- Job: the replaceable walking surface under the heel of a ski prosthesis.
- Datum: the floor at the heel's rear end; distances run forward.
- Heel pad above: 69 mm wide from 28 to 82 mm, rounded at the rear, narrowing to a blunt point at 120 mm. Its underside is 9.3 mm up at the rear end, rises to 14 mm at about 87 mm, drops to 5.5 mm at 103 mm and stays there.
- Four tapping screws, 4.2 × 13 mm with heads 8 mm wide and 3.5 mm high: at 15 mm, ±12 mm from the centreline, and at 104 mm, ±7.5 mm. Round the pair at 104 mm the pad has 13 mm seats, up to 8 mm above the floor.
- Two M6 cap screws hold the pad from below, at 80 mm, ±15 mm from the centreline. Their heads, 10 mm wide, hang out of the pad down to 8.5 mm above the floor.
- Load: a 100 kg wearer walking on snow, ice and gravel at −20 °C. Screw heads must not touch the ground before the tread is gone.
- Quantity: 250 a year, one per leg; only a simple tool is affordable.

Grip, wear and cold call for a tough elastomer, so the sole is moulded in TPU. A two-part tool without slides is enough: all walls have 1° of draft, the cores open upward and the tread opens downward.

Solid, the sole would be up to 14 mm thick and would sink as it cools. Ten cores leave a 4 mm floor, with ribs about 3 mm wide at their roots standing up to the pad. The pair of cores at 80 mm also clears the heads of the pad's own screws, by 4.5 mm underneath and at least 2 mm at the sides. The rear 22 mm, round two of the sole's screws, stay solid and about 10 mm thick. They would still sink, so the tool must be gated there, where holding pressure can feed them as they cool. Eight cross grooves, 1.3 mm deep, give grip along the direction of walking.

The screw heads bear 5.5 mm up, so they end 2 mm above the ground, and under even wear the 1.3 mm tread goes first. But the heel lands on its rear 27 mm and wears fastest there, and the seven evenly spaced grooves all lie further forward: with them alone, the rear heads, at 15 mm, could reach the ground while the tread is still good. So the eighth groove, of the same section, lies behind those heads, 6 mm from the rear end; once it is worn away, the sole is due for replacement. At the front the sole is itself only 5.5 mm thick there, which would leave nothing under the heads. Bosses of 12.5 mm rise to 8 mm into the pad's seats and give the two front heads 2.5 mm of material to clamp.

The model, in CadQuery:

```python
"""Heel sole. x runs to the rear, with the heel's rear end at x = 50, so a place d forward of that end is at x = 50 - d; z is the height above the floor."""

import math
import cadquery as cq

BEAM_BOTTOM = 19
BEAM_TOP = 49
SOLE_WIDTH = 69
HEEL_END = 50
TREAD = (3.5, 1.3)
HEEL_PLAN = [(HEEL_END + 1, 0, 30), (HEEL_END - 6, SOLE_WIDTH / 2, 26), (-38, SOLE_WIDTH / 2, 14), (-73, 0, 8)]
HEEL_SEAM = [(-80, 5.5), (-53, 5.5, 14), (-37, 14, 8), (HEEL_END + 6, 9)]
HEEL_SOLE_SCREWS = [(-54, 7.5), (35, 12)]
HEEL_TREADS = [-35 + 9.3 * k for k in range(7)] + [HEEL_END - 6]  # the last lies behind the rear screws, where the heel wears fastest, and is gone before their heads show
HEEL_CORES = [(x, side * y, length, width) for side in (-1, 1) for x, y, length, width in ((-43, 10.5, 7, 18), (-29.5, 15, 15, 27), (-11.5, 16, 15, 29), (6.5, 16, 15, 29), (22.5, 15, 11, 27))]
SOLE_HOLE, SOLE_COUNTERBORE, SOLE_FLOOR, DRAFT = 4.6, 8.8, 4, 1
SOLE_SEAT = 5.5  # the screws' heads end 2 above the ground, 0.7 more than the tread's depth
SOLE_BOSS = 12.5
SOLE_BOSS_TOP = 8
SIDES = (-1, 1)


def outline(plane, points):
    """A closed outline drawn on a workplane; a point's third number is the radius of its corner."""
    for k, (x, y, *radius) in enumerate(points):
        start = end = here = cq.Vector(x, y)
        if radius:
            r = radius[0]
            back, on = ((cq.Vector(*q[:2]) - here).normalized() for q in (points[k - 1], points[(k + 1) % len(points)]))
            half = back.getAngle(on) / 2
            reach = r / math.tan(half)
            start, end = here + back * reach, here + on * reach
            middle = here + (back + on).normalized() * (r / math.sin(half) - r)
        plane = plane.lineTo(start.x, start.y) if k else plane.moveTo(start.x, start.y)
        if radius:
            plane = plane.threePointArc((middle.x, middle.y), (end.x, end.y))
    return plane.close()


def about_x(half):
    """A whole outline from its half on one side of the x axis."""
    return [*half, *((p[0], -p[1], *p[2:]) for p in half[::-1] if p[1])]


def pairs(places):
    return [(x, side * y) for x, y in places for side in SIDES]


def above_heel_seam():
    points = [*HEEL_SEAM, (HEEL_SEAM[-1][0], BEAM_TOP), (HEEL_SEAM[0][0], BEAM_TOP)]
    return outline(cq.Workplane("XZ"), points).extrude(SOLE_WIDTH, both=True)


def drafted_pins(places, z, diameter, height):
    """Round pins that narrow upwards to the diameter at their top."""
    foot = diameter / 2 + math.tan(math.radians(DRAFT)) * height
    return cq.Workplane("XY", origin=(0, 0, z)).pushPoints(pairs(places)).circle(foot).extrude(height, taper=DRAFT)


def sole_holes(sole, places, cores):
    sole = sole.union(drafted_pins(places, SOLE_FLOOR, SOLE_BOSS, SOLE_BOSS_TOP - SOLE_FLOOR))
    for x, y, length, width in cores:
        section = cq.Sketch().rect(length, width).vertices().fillet(3)
        core = cq.Workplane("XY", origin=(x, y, SOLE_FLOOR)).placeSketch(section).extrude(BEAM_BOTTOM - SOLE_FLOOR, taper=-DRAFT)
        sole = sole.cut(core)
    sole = sole.cut(drafted_pins(places, 0, SOLE_COUNTERBORE, SOLE_SEAT))
    return sole.cut(drafted_pins(places, 0, SOLE_HOLE, BEAM_BOTTOM))


def tread(at, rise=0.0):
    """The section of a groove in a sole."""
    width, depth = TREAD
    return [(at - width / 2 - 0.8, rise - 1), (at + width / 2 + 0.8, rise - 1), (at + width / 2 - 1, rise + depth), (at - width / 2 + 1, rise + depth)]


high = max(p[1] for p in HEEL_SEAM)
sole = outline(cq.Workplane("XY", origin=(0, 0, high)), about_x(HEEL_PLAN)).extrude(-high, taper=DRAFT)
sole = sole.cut(above_heel_seam())
for x in HEEL_TREADS:
    sole = sole.cut(cq.Workplane("XZ").polyline(tread(x)).close().extrude(SOLE_WIDTH, both=True))
sole = sole_holes(sole, HEEL_SOLE_SCREWS, HEEL_CORES)

result = sole
```
